A serving robot shows its state with a glowing band on each side of its round skirt, and this part spreads the light of an LED tape, 10 mm high and 1 W, fixed to its back. It lies against the skirt's inner surface, a cylinder of 247 mm radius, behind a window 15.8 mm high at that surface. Measured round the axis from dead ahead, the window ends at 76 degrees; its slanting front end comes nearest 67 mm from the robot's centre plane. A recess leaves room only from 62 mm outward, and a screw peg's top lies 13 mm below the window's middle. The tape's dots should blur. Guests' shoes and wet mops touch the band. 3,000 a year.

Opal acrylic blurs the dots and can be cut by laser without a mould. A 2 mm sheet is enough, since it spans only the window's 15.8 mm and is bonded to the skirt all round. The skirt lies in front of it, so against a shoe's push the bond alone holds it.

I cut a plain strip 22 mm high and about 271 mm long. It overlaps the window by 3.1 mm above and below, which is the width for bonding, and stays 2 mm clear of the screw peg. It starts at 14.8 degrees, 63 mm from the centre plane, just ahead of the window's slanting end, and runs to 78 degrees, about 8.6 mm past the other end. Both ends are cut square, as the window gives the visible shape.

It is bent hot over a form to the skirt's radius. Sprung in cold it would hold 3,000 MPa x 1/246 = 12 MPa for life, which pulls at the bond and can craze acrylic that is wiped with cleaners.

The model, in OpenSCAD:

```openscad
/*
Strip lens. Opal diffuser, bent hot; it lies behind a window of the skirt.

The z axis is the skirt's, and z = 0 is the window's middle. The strip is drawn from the x axis round: 0 degrees is its own end here, not dead ahead.
*/

$fn = 360;

WALL = 3;
BASE_R = 250;
STRIP_H = 18;
STRIP_START = 72;
STRIP_END = 76;
STRIP_ARC = [asin((STRIP_START - 8) / BASE_R), STRIP_END + 2];
STRIP_LENS = [2, STRIP_H + 4];

module lens() {
    rotate_extrude(angle = STRIP_ARC[1] - STRIP_ARC[0])
        translate([BASE_R - WALL - STRIP_LENS[0] / 2, 0])
            square(STRIP_LENS, center = true);
}

lens();
```
